- Drives the input shaft of the gear unit that tilts a robot's wrist.
- Belt: HTD 5M, 9 mm wide, from an equal pulley with 20 teeth. That pulley's only flange guards the belt's edge nearer the gear unit.
- Shaft: 8 mm, with a flat 0.5 mm deep along it. It stands 19 mm out of the gear unit's face.
- The belt's middle runs 6.5 mm from that face. A cover closes the space 20.6 mm from it.
- Torque at the shaft: 0.55 N m peak, in both directions, at up to 4,300 rpm.
- It must come off with a hex key when the belt is renewed.
- 300 a year, in a dry, covered space.

At 0.55 N m the belt pulls with only 0.55 / 0.0159 ≈ 35 N, so aluminium is strong enough and adds little inertia at 4,300 rpm. The blank is turned from 6061-T6. A 3.2 mm end mill, held parallel to the axis, then cuts the 20 grooves 2.1 mm deep, and anodising hardens them. Sharp groove edges would cut into the roots of the belt's teeth, which call for edges rounded to about 0.4 mm. The same mill therefore rounds each edge to 0.35 mm, about the most that the grooves' straight sides have room for, as they are only 0.42 mm long. The partner runs in the same belt, so its designer is asked for the same radius.

The toothed part is 10.5 mm wide for a 9 mm belt. It has one flange, on the outer side, because the partner guards the other edge. That leaves the inner side open for the mill.

The hub also points outward, 20 mm across and 6.5 mm long, where a key reaches its M4 set screw. The screw presses on the shaft's flat, so it transmits torque both ways and its mark doesn't jam the bore. Overall the pulley is 18.5 mm long, which leaves about 1 mm at each end of the space.

CAD program (build123d, mm):

```python
"""J5 reducer pulley. z = 0 is the flange's outer face; z runs toward the gear unit, whose face lies at z = 13."""

from math import cos, pi, radians, sin, tan
from typing import NamedTuple
from build123d import *

X = Vector(1, 0, 0)
Y = Vector(0, 1, 0)
CUT = Mode.SUBTRACT
LEAD = 0.5  # chamfer at the ends of the hub and the teeth
PITCH = {3: 0.5, 4: 0.7, 5: 0.8, 6: 1, 8: 1.25, 10: 1.5, 12: 1.75, 16: 2}


def polar(r, angle, centre=(0, 0)):
    return (centre[0] + r * cos(radians(angle)), centre[1] + r * sin(radians(angle)))


def circle_of(count, pcd, start=None):
    """Places on a bolt circle; they straddle the x axis unless the first one's angle is given."""
    return [polar(pcd / 2, (180 / count if start is None else start) + 360 * k / count) for k in range(count)]


def level(z):
    return Plane.XY.offset(z)


class Holes(NamedTuple):
    """Like holes that enter at a plane and run against its normal."""

    name: str
    plane: Plane
    at: list
    d: float
    depth: float
    kind: str = "drill"  # or "tap", "ream"
    through: bool = True
    head: tuple = ()  # counterbore: diameter, depth
    fine: float = 0  # pitch, if not coarse

    @property
    def pitch(self):
        return self.fine or PITCH[self.d]

    @property
    def drilled(self):
        return self.depth if self.through else self.depth + (3 * self.pitch if self.kind == "tap" else 1.5)


def tapped(name, plane, at, m, depth, through=False, fine=0):
    return Holes(name, plane, at, m, depth, "tap", through, fine=fine)


class Reducer(NamedTuple):
    """Heights run from the output face toward the input shaft."""

    out_d: float
    out_bolts: tuple  # count, thread, bolt circle, depth
    nose: tuple  # diameter, from
    flange: tuple  # diameter, from, to
    bolts: tuple  # count, thread, bolt circle
    spigot: tuple  # diameter, to
    seal: tuple  # diameter, width
    bearing_w: float
    out_end: float
    input_d: float
    centre_d: float
    dowel: tuple  # diameter, length
    dowel_angles: tuple = (0,)
    input_seal: tuple = ()  # diameter, width
    race: tuple = ()  # diameter, from: a main bearing that is wider than its seal
    first_bolt: float = None  # angle

    @property
    def out_at(self):
        return circle_of(self.out_bolts[0], self.out_bolts[2])

    @property
    def case_at(self):
        return circle_of(self.bolts[0], self.bolts[2], self.first_bolt)

    @property
    def dowel_at(self):
        return [polar(self.out_bolts[2] / 2, angle) for angle in self.dowel_angles]


WAVE5 = Reducer(56, (6, 4, 34, 8), (70, 5), (84, 24, 29), (8, 3, 77), (70, 30), (64, 4), 8, 23, 8, 0, (4, 10), (0,), (16, 4), first_bolt=0)
BELT_PITCH = 5
BELT_LINE = 0.57
GROOVE_W, GROOVE_DEPTH, TEETH_W, RIM_T, RIM_OVER = 3.2, 2.1, 10.5, 1.5, 2.5
GROOVE_ROUND = 0.35  # of the grooves' edges, which would cut the belt; the straight sides have room for no more than 0.37


class Pulley(NamedTuple):
    teeth: int
    bore: float
    hub: tuple  # diameter, length

    @property
    def d(self):
        return self.teeth * BELT_PITCH / pi - 2 * BELT_LINE

    @property
    def set_screw(self):
        return tapped("set screw", Plane((self.hub[0] / 2, 0, -self.hub[1] / 2), Y, X), [(0, 0)], 4, self.hub[0] / 2 - self.bore / 4, True)


J5_WHEEL = Pulley(20, WAVE5.input_d, (20, 6.5))


def sketch(plane, points, round_by=0):
    """A polygon; a third number rounds that corner, round_by all of them."""
    with BuildSketch(plane) as outline:
        Polygon(*[p[:2] for p in points], align=None)
        if round_by:
            fillet(outline.vertices(), round_by)
        for u, v, r in [p for p in points if len(p) == 3]:
            fillet(outline.vertices().sort_by_distance((u, v, 0))[0], r)
    return outline.sketch


def turned(points, plane=Plane.XY, mode=Mode.ADD):
    """Revolves an outline of (radius, height) about the plane's normal."""
    revolve(sketch(Plane(plane.origin, plane.x_dir, -plane.y_dir), points), Axis(plane.origin, plane.z_dir), mode=mode)


def drill(*patterns):
    """Cuts hole patterns; threads are drawn at their major diameter."""
    for h in patterns:
        r = h.d / 2
        core = r - h.pitch / 2 if h.kind == "tap" else r - 0.1 * (h.kind == "ream")
        mouth = [(h.head[0] / 2, 1), (h.head[0] / 2, -h.head[1]), (r, -h.head[1])] if h.head else [(r, 0.3)]
        if h.through:
            floor = [(r, -h.depth - 0.3), (0, -h.depth - 0.3)]
        else:
            floor = [
                *([(r, -h.depth), (core, -h.depth)] if core < r else []), (core, -h.drilled), (0, -h.drilled - core * tan(radians(20)))
            ]
        with BuildPart(mode=Mode.PRIVATE) as tool:
            turned([(0, mouth[0][1]), *mouth, *floor])
        with Locations(h.plane), Locations(*h.at):
            add(tool.part, mode=CUT)


def pulley_profile(p):
    r, hub, top = p.d / 2, p.hub[0] / 2, RIM_T + TEETH_W
    outside = [
        (hub - LEAD, -p.hub[1]), (hub, LEAD - p.hub[1]), (hub, 0), (r + RIM_OVER, 0), (r + RIM_OVER, RIM_T), (r, RIM_T), (r, top - LEAD),
        (r - LEAD, top)
    ]
    return [*outside, (p.bore / 2 + 0.3, top), (p.bore / 2, top - 0.3), (p.bore / 2, 0.3 - p.hub[1]), (p.bore / 2 + 0.3, -p.hub[1])]


p = J5_WHEEL

with BuildPart() as wheel:
    turned(pulley_profile(p))
    with BuildSketch(level(RIM_T)):
        with PolarLocations(p.d / 2 - GROOVE_DEPTH + GROOVE_W / 2 + 2, p.teeth):
            SlotCenterToCenter(4, GROOVE_W)
    extrude(amount=TEETH_W, mode=CUT)
    # the grooves' outer edges end at the chamfer; those further in are longer
    fillet([e for e in wheel.edges().filter_by(Axis.Z) if abs(e.length - (TEETH_W - LEAD)) < 0.1], GROOVE_ROUND)
    drill(p.set_screw)

result = wheel.part
```
